Above the door of an upright refrigerator, a cross member joins the two sides and carries half the upper hinge, the lock's keeper and the door switch. Datum: cabinet middle (x), front face (y, backwards), floor (z).

- The sides' front flanges end at x = ±308; the joint must be flush in front and weldable from behind.
- A gasket magnet 9 mm wide closes on the face, centred on z = 1,735. A plastic strip begins below z = 1,724.7.
- The roof sheet rests on it at z = 1,998.4, with 3 mm rivets at y = 36. Header screws in 6 mm rivet nuts pass at y = 14. Both are at x = -250, 0 and 250.
- M6 bolts, into tapped steel plates 130 x 50 x 6 mm that lie against the back of the face, held by the cabinet's foam: hinge at x = 224, z = 1,807 and 1,823; keeper at x = ±50, z = 1,805 and 1,821.
- Snap-in switch, body 22 x 10 mm, at x = 180, z = 1,754.
- Loads: 200 N at the hinge, 270 N at the keeper.
- Humid kitchen; 3,000 a year.

A magnetic face in a humid kitchen points to 430 stainless, here 0.8 mm, laser-cut and folded.

The face runs from z = 1,725 up to the roof, so the magnet's band lies wholly on steel. At the top it folds back 45 mm, enough for the header's nuts at 14 mm and the rivets at 36 mm.

Each end has a tab 110 mm high that steps back by one sheet thickness and laps 18 mm behind the side's flange. The spot welds sit in that lap, and the front stays flush. Reliefs cut round the tabs let them step back without dragging the face.

The 6.6 mm bolt holes give M6 bolts a little room. The 6.4 mm holes in the top flange clear the rivet nuts held by the roof sheet. The switch has a 22.2 x 10.2 mm window.

The part in CadQuery (millimetres):

```python
"""Transom."""

import math

import cadquery as cq

HALF = 343
HEIGHT = 2000
FACE = HALF - 35  # inner edge of the magnetic front flange
T = 0.8
BOLT_HOLE = 6.6
RIVET_HOLE = 3.1
NUT_D = 6
ROOF = HEIGHT - 2 * T
TOP_RIVETS = [(x, 36) for x in (-250, 0, 250)]
DOOR_Z, DOOR_H, HEADER_H = 1105, 1310, 222
DOOR_TOP, HEADER_FOOT = DOOR_Z + DOOR_H / 2, HEIGHT - HEADER_H
HEADER_SCREWS = [(x, 14) for x in (-250, 0, 250)]
SWITCH_X, SWITCH_Z = 180, DOOR_TOP - 6
HINGE_X = 324
UPPER_ARM, KEEPER_Z = HEADER_FOOT + 3, HEADER_FOOT + T
BOLT_SPAN = 100
BOLT_MIDDLE = 34
BRACKET_X, BOLT_GRID = HINGE_X - BOLT_SPAN / 2, [(s * BOLT_SPAN / 2, z) for s in (1, -1) for z in (-8, 8)]
LEGS = [(BRACKET_X, UPPER_ARM + BOLT_MIDDLE), (0, KEEPER_Z + BOLT_MIDDLE)]
UPPER_BOLTS, KEEPER_BOLTS = ([(x + u, z + v) for u, v in BOLT_GRID] for x, z in LEGS)
TAB_Z, TAB_H = HEIGHT - 80, 110


def lap_tabs(z, height):
    """Joggled ends that are spot-welded behind the flanges of the sides."""
    shift = T * math.tan(math.atan2(T, 7) / 2)
    front = [(FACE - 8, 0), (FACE - 1, T), (FACE + 18, T)]
    back = [(FACE + 18, 2 * T), (FACE - 1 - shift, 2 * T), (FACE - 8 - shift, T)]
    end = front + back
    return (
        cq.Workplane("XY", origin=(0, 0, z - height / 2))
        .polyline(end + [(-x, y) for x, y in end[::-1]])
        .close()
        .extrude(height)
        # outside of the bends
        .edges("|Z")
        .filter(lambda e: abs(e.Center().x) < FACE and abs(e.Center().y - T) > T / 2)
        .fillet(2 * T)
        # inside of the bends
        .edges("|Z")
        .filter(lambda e: abs(e.Center().x) < FACE and abs(e.Center().y - T) < T / 4)
        .fillet(T)
    )


# front sheet with the roof flange folded back
foot = DOOR_TOP - HALF + FACE
sheet = (
    cq.Workplane("YZ", origin=(-FACE, 0, 0))
    .polyline([(45, ROOF), (0, ROOF), (0, foot), (T, foot), (T, ROOF - T), (45, ROOF - T)])
    .close()
    .extrude(2 * FACE)
    .edges("<Y and >Z")
    .fillet(2 * T)
    .edges(cq.selectors.NearestToPointSelector((0, T, ROOF - T)))
    .fillet(T)
)

# the tabs' reliefs are taped from behind against the foam
reliefs = (
    cq.Workplane("XZ")
    .pushPoints([(-FACE, TAB_Z), (FACE, TAB_Z)])
    .rect(24, TAB_H + 2)
    .extrude(-T)
    .edges("|Y")
    .fillet(0.5)
)

screws = cq.Workplane("XY", origin=(0, 0, ROOF)).pushPoints(HEADER_SCREWS).circle((NUT_D + 0.4) / 2).extrude(-T)
rivets = cq.Workplane("XY", origin=(0, 0, ROOF)).pushPoints(TOP_RIVETS).circle(RIVET_HOLE / 2).extrude(-T)
bolts = cq.Workplane("XZ").pushPoints(UPPER_BOLTS[2:] + KEEPER_BOLTS).circle(BOLT_HOLE / 2).extrude(-T)
switch = (
    cq.Workplane("XZ")
    .center(SWITCH_X, SWITCH_Z)
    .rect(22.2, 10.2)
    .extrude(-T)
    .edges("|Y")
    .fillet(0.5)
)

result = (
    sheet.cut(reliefs)
    .union(lap_tabs(TAB_Z, TAB_H))
    .cut(screws)
    .cut(rivets)
    .cut(bolts)
    .cut(switch)
)
```
